Inside the rear hub of a bicycle, something has to hold the two wheel bearings' inner rings apart, so that tightening the axle's nuts doesn't load the balls sideways.

Measured from the wheel's mid-plane, the inner rings' facing ends are 71.7 mm to the left and 54.2 mm to the right. The bearings are 6001: 12 mm bore, and an inner ring 17.1 mm across at its face. A 12 mm axle runs through, and the hub's bore round it is 20 mm. The hub turns; this part stands still.

Assume that the nuts' whole clamping force, about 15 kN, can reach it. Sealed bearings keep most of the water out. One goes in each bicycle, 20,000 a year.

Length is what matters here: 71.7 + 54.2 = 125.9 mm, the same as between the hub's bearing shoulders. If it were shorter, the nuts would squeeze the inner rings together and the bearings would bind.

A plain tube does this. The outside is 16 mm, so its end lies wholly on the 17.1 mm face of the inner ring and can't rub the seal. It also stays 2 mm clear of the turning hub. The bore is 12.4 mm and lets the axle slide through without scraping.

That leaves a wall of 1.8 mm and an area of about 80 mm². At 15 kN the tube is pressed with about 187 MPa, so I choose S355, which yields at nearly twice that.

The part is cut from drawn tube, with both ends parted square, then tumbled and zinc plated. No shoulder or second diameter is needed.

The part in FreeCAD (millimetres):

```python
"""Rear bearing spacer. z runs to the left along the axle, from the right bearing's inner ring, 54.2 right of the wheel's mid-plane."""

import FreeCAD as App
import Part
from FreeCAD import Vector

REAR_SPACING = 190
AXLE_SLOT = 12.4
HUB_SHOULDER = 52
HUB_NOSE = 10.2
ROTOR_INSET = 15.3
BEARING_W = 8
HUB_SPACER_D = 16
REAR_HUB_END = REAR_SPACING / 2 - ROTOR_INSET
DRIVE_END = HUB_SHOULDER + HUB_NOSE
d = HUB_SPACER_D
inside = AXLE_SLOT
length = DRIVE_END + REAR_HUB_END - 2 * BEARING_W

result = Part.makeCylinder(d / 2, length).cut(Part.makeCylinder(inside / 2, length))
Part.show(result)
```
